- Wheel of a servo's second gear, which turns on a pin above a fixed tower.
- Datum: the tower's top face, on the pin's axis. The tower is 5 mm across down to -2.2 and 7 mm across below that.
- Driven at 52:11 by an 11-tooth pinion 9.5 mm away: module 0.3, 20 degrees, shift +0.6, teeth from -4.3 to -1.8.
- Another wheel's top face lies at -4.3, under this one.
- A further pinion, 6.35 mm across, stands on the same 9.5 mm axis from -1.8 up.
- It carries a steel pinion whose stub, 1.6 mm long, starts at the datum: nine teeth, module 0.5, shift +0.35, cut to 4.8 mm across.
- 0.23 N m at stall, about 910 rpm running; greased.
- 30,000 needed yearly.

The driving teeth lie below the tower's top and the driven pinion above it, so the wheel becomes a bell over the tower. Its 7.6 mm bore clears the tower by 0.3 mm a side. The 10 mm outside leaves a 1.2 mm wall and stays well clear of the neighbouring pinion.

The 52-tooth rim is 1.5 mm thick and starts 0.5 mm above the wheel beneath. At stall its teeth carry 30 N, which gives 30 / (1.5 x 0.3 x 0.23) = 290 MPa at the roots. 7075-T6 yields at about 500. Hard anodising protects the flanks, and the teeth are cut 0.07 mm thin to leave room for it and for backlash.

The 1.6 mm roof has a broached hole in the shape of the pinion's shortened teeth, 0.03 mm tight at their tips. The tooth shape carries the torque; the press only holds it together. The bell is turned and bored from bar, then hobbed.

The part in CadQuery (millimetres):

```python
"""Wheel 2. A bell that covers the fixed tower. Its rim's lower face is on z = 0, 3.8 mm below the tower's top."""

from math import acos, cos, pi, radians, sin, tan
import cadquery as cq

WALL = 1.2
LEAD_IN = 0.3
FLOOR_Z = 20.3  # underside of the floor that the tower stands on, above the servo's base
PRESSURE_ANGLE, ROOT_ROUND = 20, 0.3  # the roots are round to this height, in modules
BACKLASH = 0.015
ANODISED = 0.07
# Teeth: module, count, shift, thinned, topped
WHEEL_2 = (0.3, 52, -0.43, ANODISED, 0)
PINION_2 = (0.5, 9, 0.35, BACKLASH, 0.05)
WHEEL_1_T = 1.0
WHEEL_2_T = 1.5
WHEEL_3_T = 3.2
GEAR_GAP = 0.5
PINION_1_L = WHEEL_2_T + 2 * GEAR_GAP
PINION_2_L = WHEEL_3_T + GEAR_GAP
PINION_3_L = 3.9
PRESS = 0.03
STUB_2_D = 4.8
BELL_D, BELL_BORE, BELL_T = 10.0, 7.6, 1.6
DECK_FLANGE_T = 0.4
GEAR_1_Z = FLOOR_Z + WALL + DECK_FLANGE_T
GEAR_2_Z = GEAR_1_Z + WHEEL_1_T + GEAR_GAP
GEAR_3_Z = GEAR_1_Z + WHEEL_1_T + PINION_1_L
GEAR_3_TOP = GEAR_3_Z + PINION_3_L + WHEEL_3_T
TOWER_Z = GEAR_3_TOP - PINION_2_L - BELL_T
BELL_H = TOWER_Z + BELL_T - GEAR_2_Z


def polar(radius, angle):
    return radius * cos(angle), radius * sin(angle)


def tip_d(teeth):
    module, count, shift, _, topped = teeth
    return module * (count + 2 + 2 * shift) - topped


def gear_face(teeth, across=None):
    """Involute teeth, the first on +X; across cuts their tips down to that diameter."""
    module, count, shift, thinned, _ = teeth
    pitch_r, angle = module * count / 2, radians(PRESSURE_ANGLE)
    base_r, root_r, tip_r = pitch_r * cos(angle), pitch_r + (shift - 1.25) * module, (across or tip_d(teeth)) / 2
    involute = lambda a: tan(a) - a
    half = lambda r: (pi / 2 + 2 * shift * tan(angle)) / count - thinned / (2 * pitch_r) + involute(angle) - involute(acos(min(base_r / r, 1)))
    foot_r = root_r + ROOT_ROUND * module
    start_r = max(base_r, foot_r)
    if start_r - foot_r < 0.1 * module:
        foot_r = start_r
    middle_r = (start_r + tip_r) / 2
    step = 2 * pi / count
    face = cq.Workplane("XY").moveTo(*polar(foot_r, -half(foot_r)))
    for k in range(count):
        at = k * step
        if foot_r < start_r:
            face = face.lineTo(*polar(start_r, at - half(start_r)))
        face = (
            face.threePointArc(polar(middle_r, at - half(middle_r)), polar(tip_r, at - half(tip_r)))
            .threePointArc(polar(tip_r, at), polar(tip_r, at + half(tip_r)))
            .threePointArc(polar(middle_r, at + half(middle_r)), polar(start_r, at + half(start_r)))
        )
        if foot_r < start_r:
            face = face.lineTo(*polar(foot_r, at + half(foot_r)))
        face = face.threePointArc(polar(root_r, at + step / 2), polar(foot_r, at + step - half(foot_r)))
    return face.close()


def turned(points):
    """A round piece, from the (diameter, height) pairs of its half section."""
    return cq.Workplane("XZ").polyline([(d / 2, z) for d, z in points]).close().revolve(360, (0, 0), (0, 1))


def pilot_d(teeth):
    """The drilled hole in a pinion's wheel, which clears the fillets at the pinion's roots."""
    module, count, shift, _, _ = teeth
    return round(module * (count - 2.5 + 2 * (shift + ROOT_ROUND)) + 0.08, 1)


def socket(teeth, stub_d, depth):
    """The drilled and broached hole that a pinion's stub is pressed into."""
    drilled = cq.Workplane("XY").circle(pilot_d(teeth) / 2).extrude(depth)
    return drilled.union(gear_face(teeth, stub_d - PRESS).extrude(depth))


bell = turned([(0, 0), (BELL_D, 0), (BELL_D, BELL_H - LEAD_IN), (BELL_D - 2 * LEAD_IN, BELL_H), (0, BELL_H)])
bore = turned([(0, 0), (BELL_BORE + 2 * LEAD_IN, 0), (BELL_BORE, LEAD_IN), (BELL_BORE, BELL_H - BELL_T), (0, BELL_H - BELL_T)])

wheel = (
    gear_face(WHEEL_2)
    .extrude(WHEEL_2_T)
    .union(bell)
    .cut(bore)
    .cut(socket(PINION_2, STUB_2_D, BELL_H))
)

result = wheel
```
